Along each long side of a glass measuring table, a trim strip must hide the steel bar below and bridge the gap to a folding bellows; 120 are needed a year. Distances count outward from the glass's edge, heights from the bar's top. The bar runs from −26 to 34. The glass's underside is at height 6, and the camera's view comes to −43. Six M8 levelling screws rise at −10, at ±175, ±460 and ±750 mm from the middle, with rest pads whose undersides are at 2.5. Four glass clips stand on the strip out to 12, on M4 screws at 6, at ±175 and ±750, and press it down. The bellows begin at 36 with their crests at 15, and a moving column cover passes at 62. The rim's end lips are 1688 mm apart.

The strip has to lie low under the glass and high over the bellows, so it becomes a Z with two bends. I laser and bend it from 1.5 mm 5052 and powder-coat it white.

The lower flange is 56 mm wide, from −38 to 18. It covers the bar's inner edge and stays 5 mm out of the camera's view. At 1.5 mm thick it leaves 1 mm under the rest pads. The riser stands 4.5 mm outside the clips. The upper flange has its underside at height 19, 4 mm over the bellows' crests, and runs out to 45. So it overlaps the bellows by 9 mm and keeps 17 mm from the column cover.

The clips' own M4 screws hold the strip through four 4.5 mm holes; six 9 mm holes pass the levelling screws. At 1682 mm it has 3 mm of play at each end. It is too long to tumble, so its edges are broken by hand.

The model, in CadQuery:

```python
"""Side border. x counts outward from its inner edge, which lies 38 mm inside the glass's edge; z = 0 is the bar's top."""

import cadquery as cq

EDGE_BREAK = 0.3  # on the cut edges that a hand meets, where a sheet is too large to tumble
GLASS_W, GLASS_T = 900, 19
BORDER_T = 1.5
BORDER_X = 412
BORDER_L = 1682
BORDER_W = 83
WEB_X = 56
BEND_R = BORDER_T  # inner radius
ADJUSTER_D = 8
REST_IN = 10
MID_REST_Y = 460
CLIP_YS = (-750, -175, 175, 750)
CLIP_B = 12
CLIP_SCREW_D = 4
CLEARANCE = {4: 4.5, 8: 9}

outer_r = BEND_R + BORDER_T
low_x, low_z = WEB_X - outer_r, outer_r  # centre of the lower bend
high_x, high_z = WEB_X + BEND_R, GLASS_T - BEND_R  # centre of the upper bend

rest_x = GLASS_W / 2 - REST_IN - BORDER_X
screw_x = GLASS_W / 2 + CLIP_B / 2 - BORDER_X
rests = [(rest_x, y) for y in (*CLIP_YS, -MID_REST_Y, MID_REST_Y)]
clip_screws = [(screw_x, y) for y in CLIP_YS]

strip = (
    cq.Workplane("XZ")
    .moveTo(0, 0)
    .lineTo(low_x, 0)
    .tangentArcPoint((WEB_X, low_z), relative=False)
    .lineTo(WEB_X, high_z)
    .tangentArcPoint((high_x, GLASS_T), relative=False)
    .lineTo(BORDER_W, GLASS_T)
    .lineTo(BORDER_W, GLASS_T + BORDER_T)
    .lineTo(high_x, GLASS_T + BORDER_T)
    .tangentArcPoint((WEB_X - BORDER_T, high_z), relative=False)
    .lineTo(WEB_X - BORDER_T, low_z)
    .tangentArcPoint((low_x, BORDER_T), relative=False)
    .lineTo(0, BORDER_T)
    .close()
    .extrude(BORDER_L / 2, both=True)
)

# Both rims of the sheet's cut outline, without the short edges across its thickness
strip = (
    strip.edges("<Y or >Y or <X or >X")
    .filter(lambda edge: abs(edge.Length() - BORDER_T) > 0.01)
    .chamfer(EDGE_BREAK)
)

# Round holes under the clips and rest pads
holes = (
    cq.Workplane("XY")
    .pushPoints(rests)
    .circle(CLEARANCE[ADJUSTER_D] / 2)
    .extrude(BORDER_T)
    .pushPoints(clip_screws)
    .circle(CLEARANCE[CLIP_SCREW_D] / 2)
    .extrude(BORDER_T)
)

result = strip.cut(holes)
```
